- This spindle turns a wiper arm: a lever rocks it through 82 degrees, up to 65 times a minute.
- Heights run along its axis from the lever's inner face, positive into the bearings.
- Bearings: two 12 mm bushes, at 6.3 to 20.3 and 62 to 76 mm, with a 12 x 1.8 O-ring before the first. A 12.5 x 20 mm wave washer presses towards the lever at 2 mm.
- Retaining washer: 1.5 mm thick, 9 mm hole, at 76 mm.
- Lever: 4.5 mm thick, with a 13 mm square hole.
- Arm's drive head: bore with 29 serrations of module 0.4, from -28 to -35 mm, then a 2 mm floor with an 8.2 mm hole.
- Worst load: 82 N m of torque, and a side pull of 1300 N at -16 mm.
- The arm end stands in rain and salt.
- 400,000 a year.

Torque enters at a square and leaves at a serration, so the shaft steps down both ways from one 20 mm collar. That suits cold heading in 23MnB4 bolt steel, with the serration hobbed afterwards.

The collar locates the lever and carries the wave washer. The 13 mm square drives the lever and is staked 0.8 mm over it. A 12.4 mm shank leads to the serration. Beside that, a 10.5 mm relief gives the hob its run-out, and it is the weakest section in torsion: 16 x 82,000/(pi x 10.5^3) = 361 MPa. The arm end is therefore induction hardened.

The journal is ground to 11.91 mm, 0.09 under the bushes. The side pull bends it with 1300 x 29.3 mm = 38 N m at the first bush, or 230 MPa. A tapered lead-in at its end spares the O-ring.

Both tails stay soft and are riveted to 12.5 mm heads, over the retaining washer and behind the drive head's floor. The whole shaft is zinc plated before assembly, which takes up a little of the play in the bushes.

The model, in CadQuery:

```python
"""Pivot shaft."""

from math import copysign, cos, pi, radians, sin
import cadquery as cq

BARREL_Z = (3.3, 35, 76)
SHAFT_D, PLAY = 12, 0.05
RUN = 0.09
TIGHT = 0.05
RIVET_PLAY, STAKE_LIP, STAKE_H = 0.2, 0.8, 0.8
SHAFT_COLLAR_D, SHAFT_COLLAR_T, SHAFT_LEAD = 20, 2, (0.5, 1.5)
LEVER_SQUARE = 13
SQUARE_R = 0.8
SERRATIONS, SERRATION_MODULE, RELIEF_L = 29, 0.4, 5.5  # the head's serration is hobbed beside a relief, not rolled
SHANK_D, SERRATION_ROOT_D = SERRATION_MODULE * (SERRATIONS + 2), SERRATION_MODULE * (SERRATIONS - 2.5)
RETAINER_T = 1.5
RETAINER_HOLE = 9
PEEN_D = 12.5
PEEN_H = 1.6
LEVER_T = 4.5
HEAD_TOP = -26
HEAD_H = 13
HEAD_RECESS = 2
HEAD_FLOOR, HEAD_HOLE, HEAD_PEEN_ROOM = 2, 8.2, 2  # the serration bottoms on a floor, and the shaft is riveted over behind it


def polar(radius, angle):
    return radius * cos(radians(angle)), radius * sin(radians(angle))


def serration_outline(grow=0, turn=0):
    tooth = [(SERRATION_ROOT_D, 0.08), (SHANK_D, 0.42), (SHANK_D, 0.58), (SERRATION_ROOT_D, 0.92)]  # diameter, and share of the pitch
    return [polar((d + grow) / 2, turn + (k + share) * 360 / SERRATIONS) for k in range(SERRATIONS) for d, share in tooth]


def prism(outline, low, high):
    return cq.Workplane("XY", origin=(0, 0, low)).polyline(outline).close().extrude(high - low)


def square(size, low, high):
    return cq.Workplane("XY", origin=(0, 0, low)).rect(size, size).extrude(high - low).edges("|Z").fillet(SQUARE_R)


def rivet_tail(hole, shoulder, grip, peened, head=PEEN_D, height=PEEN_H, play=RIVET_PLAY):
    """Profile points from a shoulder through a plate `grip` thick (downward if negative): upset into the hole and over it, or as headed."""
    face, end = shoulder + grip, shoulder + grip + copysign(height, grip)
    if peened:
        return [(hole / 2, shoulder), (hole / 2, face), (head / 2, face), (head / 2, end), (0, end)]
    d = hole - play
    end = shoulder + (hole ** 2 * grip + head ** 2 * (end - face)) / d ** 2
    return [(d / 2, shoulder), (d / 2, end), (0, end)]


HEAD_SEAT = (HEAD_TOP - HEAD_H + HEAD_PEEN_ROOM + HEAD_FLOOR, HEAD_TOP - HEAD_RECESS)
RELIEF = (SERRATION_ROOT_D - 0.1, HEAD_SEAT[1], HEAD_SEAT[1] + RELIEF_L)


def square_end(staked):
    """As headed, the lever's square is longer by what is staked over the lever."""
    spare = lambda size: size ** 2 - pi * SHANK_D ** 2 / 4
    return -LEVER_T - (0 if staked else STAKE_H * spare(LEVER_SQUARE + 2 * STAKE_LIP) / spare(LEVER_SQUARE))


def arm_end_rivet(peened):
    """Upset, it swells tight in the head's floor."""
    return rivet_tail(HEAD_HOLE + TIGHT, HEAD_SEAT[0], -HEAD_FLOOR, peened)[::-1]


def pivot_journal(peened, stock=0):
    """Profile points from the collar to the retainer's rivet, with a lead-in for the O-ring."""
    r, collar, top = (SHAFT_D - RUN) / 2 + stock, SHAFT_COLLAR_T + stock, BARREL_Z[2] + PLAY
    return [(SHAFT_COLLAR_D / 2, 0), (SHAFT_COLLAR_D / 2, collar), (r, collar), (r, top - SHAFT_LEAD[1]), (r - SHAFT_LEAD[0], top), *rivet_tail(RETAINER_HOLE, top, RETAINER_T, peened)]


peened = True

neck, shank = RELIEF[0] / 2, SHANK_D / 2
profile = [*arm_end_rivet(peened), (neck, HEAD_SEAT[0]), (neck, RELIEF[2]), (shank, RELIEF[2]), (shank, 0), *pivot_journal(peened)]
shaft = (
    cq.Workplane("XZ")
    .polyline(profile)
    .close()
    .revolve(360, (0, 0, 0), (0, 1, 0))
    .union(prism(serration_outline(), *HEAD_SEAT))
    .union(square(LEVER_SQUARE, square_end(peened), 0))
)
if peened:
    shaft = shaft.union(square(LEVER_SQUARE + 2 * STAKE_LIP, -LEVER_T - STAKE_H, -LEVER_T))

result = shaft
```
